Seven ribs shape the submerged belly of a pond figure, and foam is glued over their outside. A lengthwise member must tie the ribs together low on the right side.

- The ribs are Ø8 steel rod, 100 mm apart. Each has a straight stretch there that rises outward at 29° from level.
- Middle of each stretch on the rod's centre line, as x, y, z in mm from the body's datum: (270, 208, -135), (370, 219, -153), (470, 223, -164), (570, 219, -168), (670, 204, -163), (770, 177, -153), (870, 142, -138).
- The member must touch all seven ribs, and nothing may stand out beyond them into the foam.
- A hand may press with 150 N between two ribs.
- It also holds the ribs' spacing while the frame is built.
- Always wet. 24 a year.

The ribs' outside belongs to the foam, so the stringer runs along their inside, 8 mm from centre line to centre line. Every crossing is then two round rods that touch, which is easy to weld.

I use the ribs' own Ø8 mild steel rod. A hand midway between two ribs gives 150 N × 100 mm / 4 = 3.75 N·m, and 3.75 N·m / 50 mm³ = 75 MPa, a third of yield.

The belly swells and narrows, so the rod takes a shallow bend near each inner rib, all at a radius of 40 mm for one bending tool. The straights between are placed so that the rod still touches each rib after the bends have rounded its corners. It runs about 12 mm past the first and last ribs, which leaves metal on both sides of the end welds. Paint over the finished frame protects it.

The model, in CadQuery:

```python
"""Bilge stringer right."""

import math
import cadquery as cq


def polar(r, degrees):
    return cq.Vector(r * math.cos(math.radians(degrees)), r * math.sin(math.radians(degrees)))


HOOP_ROWS = [(270, 345, 138, 182), (370, 370, 152, 202), (470, 382, 160, 214), (570, 380, 161, 218), (670, 358, 152, 210), (770, 318, 141, 194), (870, 266, 124, 172)]
ROOM_SIDES = [(0, -1, -90), (0.59, -0.78, -61), (1, 0, -31), (1, 0, 45), (0.58, 0.75, 65), (0, 1, 90)]  # each flat of the room: a point on it, in shares of the row, and its normal
CAGE_ROD = 8
HOOP_BEND = 40


def bent(points, radius):
    """The centre line of a rod or tube, as straights and arcs in turn."""
    edges, last = [], points[0]
    for a, b, c in zip(points, points[1:], points[2:]):
        u, v = (b - a).normalized(), (c - b).normalized()
        half = u.getAngle(v) / 2
        start, end = b - u * (radius * math.tan(half)), b + v * (radius * math.tan(half))
        middle = b + (v - u).normalized() * (radius * (1 / math.cos(half) - 1))
        edges += [cq.Edge.makeLine(last, start), cq.Edge.makeThreePointArc(start, middle, end)]
        last = end
    return edges + [cq.Edge.makeLine(last, points[-1])]


def room_outline(row, inset=0):
    """The corners of the trunk's room at one row, from the right of its floor round to the left."""
    x, wide, high, deep = row
    sides = [(polar(1, turn), polar(1, turn).dot(cq.Vector(y * wide, z * (high if z > 0 else deep))) - inset) for y, z, turn in ROOM_SIDES]
    right = [cq.Vector(x, (p * b.y - q * a.y) / a.cross(b).z, (q * a.x - p * b.x) / a.cross(b).z) for (a, p), (b, q) in zip(sides, sides[1:])]
    return right + [cq.Vector(x, -p.y, p.z) for p in right[::-1]]


def trunk_stringer_line(flat, share):
    """A rod that crosses the inside of each hoop on one of its flats, at a share of that flat's length."""
    sides = [cq.Edge.makeLine(*room_outline(row, CAGE_ROD / 2)[flat:flat + 2]) for row in HOOP_ROWS]
    inward = cq.Vector(1, 0, 0).cross(sides[0].tangentAt(0))
    points = [side.positionAt(share) + inward * CAGE_ROD for side in sides]
    longer = lambda end, before: end + (end - before).normalized() * 12
    for _ in range(4):  # its bends settle onto the hoops
        line = bent([longer(points[0], points[1]), *points[1:-1], longer(points[-1], points[-2])], HOOP_BEND)
        path = cq.Wire.assembleEdges(line)
        points = [p + inward * (CAGE_ROD - path.distance(side)) for p, side in zip(points, sides)]
    return line


STRINGER_FLATS = {"Bilge stringer right": (0, 0.5), "Back stringer right": (4, 0.3), "Back stringer left": (4, 0.7), "Bilge stringer left": (8, 0.5)}
line = trunk_stringer_line(*STRINGER_FLATS["Bilge stringer right"])
d = CAGE_ROD

result = (
    cq.Workplane(cq.Plane(origin=line[0].startPoint(), normal=line[0].tangentAt(0)))
    .circle(d / 2)
    .sweep(cq.Wire.assembleEdges(line), transition="transformed")
)
```
